The feet are the only suspension on our six-legged toy. It weighs about 46 g, runs at 20 leg cycles a second and stands on three feet at a time. Each foot should give 3 to 4 mm under its share.

This is the left foot. Measure outward from the leg's outer hinge line, forward, and up from the floor. The bracket above it has its underside at 2.9 mm and covers the foot out to about 7.5 mm. Push rivets enter from below through 3 mm holes at (4.2, −1.6) and (−4, 0.8) mm, outward and forward. Their heads are 1.3 mm deep and must clear the floor.

The toe should touch down about 29 mm out. If a child holds the toy down, the toe is bent by up to 13 mm and must come back. Smooth indoor floors; 150,000 a year.

A third of 0.45 N over 3 to 4 mm asks for roughly 0.04 to 0.05 N/mm. A PET strip 0.45 mm thick, about 5.9 mm wide at mid-length and 22 mm free gives 3 × 3500 × 0.045/22³ ≈ 0.044 N/mm, or 3.4 mm of sag. Thickness counts by its cube, so I hold that and let the outline be simple.

Bent by 13 mm, the strip carries 0.57 N. Where the bend starts it is 6.8 mm wide, which gives 0.57 × 21/0.23 = 52 MPa, low enough for PET to spring back. That holds for a smooth edge. A sharp nick or inner corner near the bend would roughly double the stress and could start a crack. So both edges run straight from the bend to the toe's end, and the root's inner corner at (7.5, −2) has a 2 mm radius. The flat runs on to 8.6 mm to make room for it.

The root is a flat plate with both rivet holes, its underside at 2.45 mm. If the unloaded toe just met the floor, the rivet heads would keep 1.15 mm of clearance. That is less than the sag, so a toy standing level would rest on them. Even with all six feet down and sharing the load, each sags 0.45/6/0.044 = 1.7 mm, and the heads would miss clearing the floor by 0.55 mm. On three feet the sag is 3.4 mm and they would miss by 2.25 mm. So from 8.6 mm out the strip is set down by 16° over a soft 10 mm radius, with 18.2 mm of flat beyond. The unloaded toe lies 2.9 mm below the floor line, 29 mm out, and on three feet the heads stay 1.15 + 2.9 − 3.4 = 0.65 mm off the floor. I ask the right foot's designer for the mirror image, with the same 16° and 18.2 mm, so that the toy stands level. Held down, the strip bends by up to 15.9 mm and sees 0.70 × 21/0.23 = 64 MPa, so the sheet is oriented PET, which yields near 100 MPa. The toe's end corners are rounded to 2 mm.

Die-cutting gives the outline and holes; one small bend finishes it.

The model, in CadQuery:

```python
"""Left blade."""

import math
import cadquery as cq

RIVET_HOLE = 3
BLADE = 0.45  # the suspension, 0.044 N/mm at the toe; oriented PET
BLADE_Z, BLADE_ROOT, BLADE_DROOP, BLADE_RADIUS = 2.45, 8.6, 16, 10  # the droop keeps the rivet heads off the floor under load
LEG_RIVETS = [(4.2, -1.6), (-4, 0.8)]


def make_right_blade():
    middle = BLADE_Z + BLADE / 2
    root = (
        cq.Workplane("XY", origin=(0, 0, BLADE_Z))
        .polyline([(-7.2, -1.8), (-4.5, -3.4), (1.5, -5), (5.5, -4.8), (7.5, -2), (BLADE_ROOT, -2), (BLADE_ROOT, 4.8), (-6.4, 4.4)])
        .close()
        .extrude(BLADE)
        .edges(cq.selectors.NearestToPointSelector((7.5, -2, middle)))
        .fillet(2)  # the inner corner, where a crack could start
        .faces(">Z")
        .workplane(origin=(0, 0, 0))
        .pushPoints(LEG_RIVETS)
        .hole(RIVET_HOLE)
    )
    fold = (
        cq.Workplane("YZ", origin=(BLADE_ROOT, 0, middle))
        .moveTo(1.4, 0)
        .rect(6.8, BLADE)
        .revolve(BLADE_DROOP, (0, -BLADE_RADIUS, 0), (1, -BLADE_RADIUS, 0))
    )

    droop = math.radians(BLADE_DROOP)
    beyond = cq.Plane(
        origin=(BLADE_ROOT + BLADE_RADIUS * math.sin(droop), 0, middle - BLADE_RADIUS * (1 - math.cos(droop))),
        xDir=(0, -1, 0),
        normal=(math.sin(droop), 0, math.cos(droop)),
    )
    # x across, aft positive; y outward from the fold
    outline = (
        cq.Sketch()
        .polygon([(2, 0), (-0.7, 18.2), (-5.3, 18.2), (-4.8, 0), (2, 0)])
        .vertices(">Y")
        .fillet(2)
        .reset()
    )
    toe = cq.Workplane(beyond).placeSketch(outline).extrude(BLADE / 2, both=True)
    return root.union(fold).union(toe)


result = make_right_blade().mirror("YZ")
```
